A golf trolley folds so that its handle tube comes to lie against the shelf the bag stood on. Your part keeps the two together while the trolley is carried, and lets go at the push of a thumb.

It sits on the handle tube, 30 mm outside, held by one 5 mm rivet across the tube. Measure from the point where the rivet crosses the tube's axis. With the trolley folded, the edge to be hooked is 42.8 mm along the tube toward the grips and 25.1 mm above the axis. It belongs to a plastic lip 3 mm thick, with a pocket 25 mm wide behind it. The lip comes down toward the tube and needs something to land on. The shelf leans 31 degrees toward the grips, so as the lip goes by, its outer corner stands about 0.9 mm nearer the grips than the edge to be hooked will lie.

Whichever way up the trolley is carried, the lip pulls away from the tube with up to 40 N. It should click in by itself. Expect several thousand cycles, in cold and wet. 3,000 a year.

The hook has to bend thousands of times, so I mould it in acetal, in one piece with its spring.

A saddle with a 2.2 mm wall lies over the tube and takes the rivet; the lip lands on it. Two arms, 11 mm wide and 2.6 mm thick, rise beside the tube to a thumb tab 44 mm above the axis. Three barbs on the tab fit the pocket and reach 2.6 mm behind the lip's edge.

To let the lip's outer corner past, the arms bend by 2.6 + 0.9 = 3.5 mm over about 29 mm. That strains them by 1.5 x 2.6 x 3.5 / 29² = 1.6 percent, which acetal bears repeatedly if the roots are rounded, and takes some 38 N. Sharp corners where the arms rise from their foot and from the saddle's cheeks would about double the strain there and invite cracks. So on the lip's side, which is stretched as the arms bend, these corners have a radius of 1.5 mm. The barbs' sloping backs turn the closing push into that movement.

Their hooking faces are undercut by 15 degrees, so a pull on the lip draws them further in. Only the thumb releases them. The core rises between the arms to form the hook, so the mould needs no slide.

CAD program (CadQuery, mm):

```python
"""Fold catch."""

from math import radians, tan

import cadquery as cq

FRONT_D = 130
WHEELBASE = 609
FRAME_Z = 150
RIVET_HOLE = 5.1
SPINE_ANGLE = 52
SPINE_CORNER_Y = -310
SPINE_L = 675
KNEE = -320
KNEE_PIVOT = -40
FOLD = 157
HANDLE_D = 30
HANDLE_KINK = 130
HANDLE_ANGLE = 15
HANDLE_L = 295
CLIP_Y, CLIP_YS, CLIP_WALL, CLIP_DROP = -238, (-30, 37.5), 2.2, 10  # the fold catch's rivet, and its saddle from there
CLIP_ARM, CLIP_ROOT, CLIP_TOP, BARB, BARB_ANGLES = (11, 2.6), -4, 44, 2.6, (15, 27)  # the barbs' hook and lead-in
ARM_BLEND = 1.5  # radius at the arms' roots, on the side that is stretched as they bend
DRAFT = 0.6
SEAT_TILT = 45
SEAT_DEPTH = 13
SHELF_L = 82
SHELF_RIBS = (26, 11)
SHELF_LIP = 3
FORK_EYE = (-110, 32)


def frame(y, z, tilt=0):
    """A place in the middle plane, tilted about x."""
    return cq.Location((0, y, z), (1, 0, 0), tilt)


SPINE = frame(SPINE_CORNER_Y, FRAME_Z, SPINE_ANGLE - 90) * frame(0, SPINE_L)
HINGE = SPINE * frame(0, KNEE)
HANDLE = SPINE * frame(0, HANDLE_KINK, 90 - HANDLE_ANGLE) * frame(HANDLE_L, 0)
CLIP = HANDLE * frame(CLIP_Y, 0)
SEAT = frame(-WHEELBASE, FRONT_D / 2, SEAT_TILT) * frame(-FORK_EYE[0], FORK_EYE[1] + SEAT_DEPTH)


def slope(height, draft=DRAFT):
    return abs(height) * tan(radians(draft))


def tapered(w, h, y, z0, z1, draft=DRAFT):
    """A rectangle around y at z0, drawn in by the draft on its way to z1."""
    return cq.Workplane("XY", origin=(0, y, z0)).rect(w, h).extrude(z1 - z0, taper=draft)


KNEE_AXIS = HINGE * frame(KNEE_PIVOT, 0)
HOOK = CLIP.inverse * KNEE_AXIS * frame(0, 0, -FOLD) * KNEE_AXIS.inverse * SEAT * frame(-SHELF_RIBS[1], SHELF_L - SHELF_LIP)
_, HOOK_Y, HOOK_Z = HOOK.toTuple()[0]
CLIP_INSIDE, ARM_Y = HANDLE_D / 2 + 0.1, HOOK_Y + 6


def saddle(radius, y0, y1):
    """Round over the tube, with drafted cheeks below its middle."""
    foot = radius + slope(CLIP_DROP)
    return (
        cq.Workplane("XZ", origin=(0, y1, 0))
        .moveTo(-radius, 0)
        .lineTo(-foot, -CLIP_DROP)
        .lineTo(foot, -CLIP_DROP)
        .lineTo(radius, 0)
        .threePointArc((0, radius), (-radius, 0))
        .close()
        .extrude(y1 - y0)
    )


def catch_window():
    """The room between the arms; its roof is the face that hooks."""
    y0, y1 = HOOK_Y - BARB - 0.6, ARM_Y + 5
    above = (
        cq.Workplane("XY", origin=(0, HOOK_Y, HOOK_Z + 0.3))
        .transformed(rotate=(BARB_ANGLES[0], 0, 0))
        .box(2 * CLIP_TOP, 2 * CLIP_TOP, 2 * CLIP_TOP, centered=(True, True, False))
    )
    return tapered(2 * CLIP_INSIDE + 0.4, y1 - y0, (y0 + y1) / 2, -CLIP_DROP, CLIP_TOP).cut(above)


def arm_blend(z, reach):
    """Rounds the corner on the lip's side of the arms, where they rise from a face at z; sunk a hair into both."""
    y, floor = ARM_Y - CLIP_ARM[1] / 2 - 0.1 + slope(z + 2 * ARM_BLEND + CLIP_DROP, 0.52), z - 0.01
    low, high = y - ARM_BLEND - 1, floor + ARM_BLEND + 1
    return (
        cq.Workplane("YZ", origin=(-reach, 0, 0))
        .moveTo(low, floor)
        .lineTo(y - ARM_BLEND, floor)
        .tangentArcPoint((ARM_BLEND, ARM_BLEND))
        .lineTo(y, high)
        .lineTo(y + 1, high)
        .lineTo(y + 1, floor - 1)
        .lineTo(low, floor - 1)
        .close()
        .extrude(2 * reach)
    )


def fold_catch_moulding():
    """Two springy arms carry a thumb tab, whose barbs click behind the shelf's lip and keep the trolley folded while it is carried."""
    (start, end), (width, thick), outer = CLIP_YS, CLIP_ARM, CLIP_INSIDE + CLIP_WALL
    tip, heel, span = HOOK_Y - BARB, ARM_Y + thick / 2 + 1, 2 * (CLIP_INSIDE + width)
    ramp = (ARM_Y - tip) / tan(radians(BARB_ANGLES[1]))

    limits = (
        tapered(2 * span, end - start, (start + end) / 2, -CLIP_DROP, outer + 1)
        .union(tapered(2 * span, heel - 1, (heel - 1) / 2, -CLIP_DROP, CLIP_ROOT))
        .union(arm_blend(CLIP_ROOT, outer + 1))
    )
    foot = (
        cq.Workplane("XY", origin=(0, heel - 12, -CLIP_DROP))
        .sketch()
        .rect(span + 2, 24)
        .vertices()
        .fillet(2)
        .finalize()
        .extrude(CLIP_WALL, taper=DRAFT)
    )
    arms = (
        tapered(span, thick + 0.2, ARM_Y, -CLIP_DROP, CLIP_TOP, 0.52)
        .union(arm_blend(CLIP_WALL - CLIP_DROP, span / 2 - 0.1))
        .intersect(cq.Workplane("XY").box(span + 0.2, 4 * ARM_Y, 2 * CLIP_TOP).edges("|Y").fillet(9))
    )
    barb_side = (
        cq.Workplane("YZ", origin=(-span, 0, 0))
        .polyline([(tip, 0), (ARM_Y, 0), (ARM_Y, HOOK_Z + 0.6 + ramp), (tip, HOOK_Z + 0.6)])
        .close()
        .extrude(2 * span)
    )
    barbs = (
        cq.Workplane("XY", origin=(0, (ARM_Y + tip) / 2, HOOK_Z - 2))
        .rarray(7, 1, 3, 1)
        .rect(2.4, ARM_Y - tip)
        .extrude(CLIP_TOP - HOOK_Z + 2, taper=DRAFT)
        .intersect(barb_side)
    )
    return (
        saddle(outer, start, heel)
        .intersect(limits)
        .union(foot)
        .union(arms)
        .union(barbs)
        .cut(saddle(CLIP_INSIDE, start - 1, heel + 1))
        .cut(catch_window())
    )


rivet = cq.Workplane("YZ", origin=(-HANDLE_D, 0, 0)).circle(RIVET_HOLE / 2).extrude(2 * HANDLE_D)

result = fold_catch_moulding().cut(rivet)
```
